Job: seal the main joint of a floating inspection ball, between the aluminium hull's flange and the clear plastic dome's flange, to IP67.

Measured from the ball's axis, both flanges end at 402 mm diameter. The hull's is flat from 368 mm outwards, the dome's from 371 mm. Both are thin, so expect some waviness. Twelve steel sleeves, 6 mm outside, stand evenly on a 388 mm circle and hold the faces 4 mm apart. The screws inside them can spend about 200 N each on the seal. Water can climb along these screws. Six countersunk heads lie flush in the hull's flange on the same circle, and their holes must be sealed too.

It meets sewage outside and is opened for service. Quantity: 20 a year.

A soft, thick seal follows wavy flanges that an O-ring would bridge, so this is closed-cell EPDM sponge. At 6 mm free thickness the sleeves squeeze it by a third, to 4 mm.

The ring runs from 369 to 402 mm in diameter, the full width of the joint. Twelve screws at 200 N give 2,400 N on about 19,500 mm², or 0.12 MPa. The sponge must close to 4 mm under less than that, so order a soft grade that takes 0.035 to 0.06 MPa at a quarter squeeze, and so about 0.05 to 0.09 MPa at a third. Once the sleeves stop the flanges, only this push of the sponge seals. A metre of water presses with 0.01 MPa.

The sleeve holes are 7 mm, so the sponge drops over the 6 mm sleeves, which also centre it. They leave 6 mm of sponge between each hole and the bore, and that stops water that has climbed a screw. Between the holes the ring is unbroken and covers the six flush heads.

It is cut from sheet in one piece, because a glued joint would be the likeliest place to leak.

The model, in OpenSCAD:

```openscad
// Hull gasket.

$fn = 360;

FLANGE_D = 402;
FLANGE_CIRCLE = 388;
FLANGE_SCREWS = 12;
FLANGE_PHASE = 5;
GASKET_T = 6;
GASKET_BORE = 369;
LIMITER_HOLE = 7;

module flange_holes() {
    for (k = [0 : FLANGE_SCREWS - 1])
        rotate(FLANGE_PHASE + k * 360 / FLANGE_SCREWS)
            translate([FLANGE_CIRCLE / 2, 0])
                circle(d = LIMITER_HOLE, $fn = 96);
}

linear_extrude(GASKET_T)
    difference() {
        circle(d = FLANGE_D);
        circle(d = GASKET_BORE);
        flange_holes();
    }
```
